Water that drips in the hose bay of a floor scrubber must run to a 26 mm drain hole in the steel floor plate, and not over the plate's front edge. This part holds it back along that edge. It runs from a partition, already fixed to the plate, to the body's side sheet 275 mm further left, which is lowered into place later. The drain's centre lies 40 mm behind the edge and 20 mm from the side sheet.

Two drain hoses pass over the edge, 22 and 76 mm from the partition, with their undersides 9 mm above the plate. The water carries detergent. Yearly need: 300.

A plain strip does this job: 3 mm S235, cut by laser, stood on edge and welded to the plate. The weld seals the foot, and powder coating covers strip and weld together.

The hoses set the height. At 8 mm the strip dams as much water as it can and still leaves 1 mm under them.

It is 274.5 mm long and butts against the partition. The missing half millimetre is at the other end, where the side sheet comes down later and must not catch on it. A little water can seep through that gap. I accept this, since the drain lies close by in the same corner.

CAD program (CadQuery, mm):

```python
"""Kerb, in the machine's coordinates: x runs rearward, y to the right, z up.
The plate's front edge is at x = 660 and its top at z = 581; the partition's left face is at y = 0."""

import cadquery as cq

STEP_X = 660
BOX_TOP = 581
PARTITION_Y = 0
KERB_H = 8
BODY_Y = 275

result = (
    cq.Workplane("XY")
    .box(3, PARTITION_Y - (0.5 - BODY_Y), KERB_H, centered=False)
    .translate((STEP_X, 0.5 - BODY_Y, BOX_TOP))
)
```
